A holding brake grips a motor shaft through a friction disc that must slide freely along the shaft yet turn with it; this hub joins the two. The shaft's seat is 13.99 mm across and starts at a 15.8 mm shoulder, the datum. A 4 × 4 × 8 mm key is centred 5 mm behind it and stands 8.5 mm out from the axis, and a circlip groove begins at 10 mm.

The disc is 2.5 mm thick and works between 3.5 and 6.1 mm. Its hole is a square of 22.15 mm with the corners rounded to a 26.15 mm circle, and it is pushed on from behind. The brake holds 1.5 N·m, with the shaft turning at up to 7000 rpm when released. Yearly need: 100,000.

A square with a keyway is slow to cut but simple to press, and 100,000 a year pays for the die. The hub is pressed from iron powder, sintered, and reamed only in its 14 mm bore, where the fit on the shaft matters.

It is 22 mm across flats and 26 mm over the corners, which leaves the disc 0.15 mm of sliding play. The length of 10 mm fills the space between shoulder and circlip. The rear edge has a 45° lead-in 1 mm long, so the disc finds the square. A flat land of 0.2 mm beside it keeps the punch from ending in a sharp edge.

The keyway points at a corner, where 13 − 8.8 = 4.2 mm of metal remains; under a flat it would be 2.2 mm. The holding torque puts 1.5 / 0.007 = 214 N on the key. Over the 4 mm of its straight side that is about 40 MPa, which sintered steel carries.

CAD program (build123d, mm):

```python
"""Brake hub."""

from build123d import *

HUB_L = 10
HUB_SQUARE = 22
HUB_D = 26
HUB_BORE = 14
HUB_LEAD_IN = 1
PUNCH_LAND = 0.2
HUB_KEY_W = 4
HUB_KEYWAY = 1.8


def level(z):
    return Plane.XY.offset(z)


def hub_square(play=0):
    with BuildSketch() as square:
        Rectangle(HUB_SQUARE + 2 * play, HUB_SQUARE + 2 * play, rotation=45)
        Circle(HUB_D / 2 + play, mode=Mode.INTERSECT)
    return square.sketch


def hub_bore(d):
    with BuildSketch() as bore:
        Circle(d / 2)
        Rectangle(HUB_BORE / 2 + HUB_KEYWAY, HUB_KEY_W + 0.02, align=(Align.MIN, Align.CENTER))
    return bore.sketch


with BuildPart() as hub:
    extrude(hub_square(), HUB_L - HUB_LEAD_IN)
    extrude(level(HUB_L - HUB_LEAD_IN) * hub_square(-PUNCH_LAND), HUB_LEAD_IN, taper=45)
    extrude(hub_bore(HUB_BORE), HUB_L, mode=Mode.SUBTRACT)

result = hub.part
```
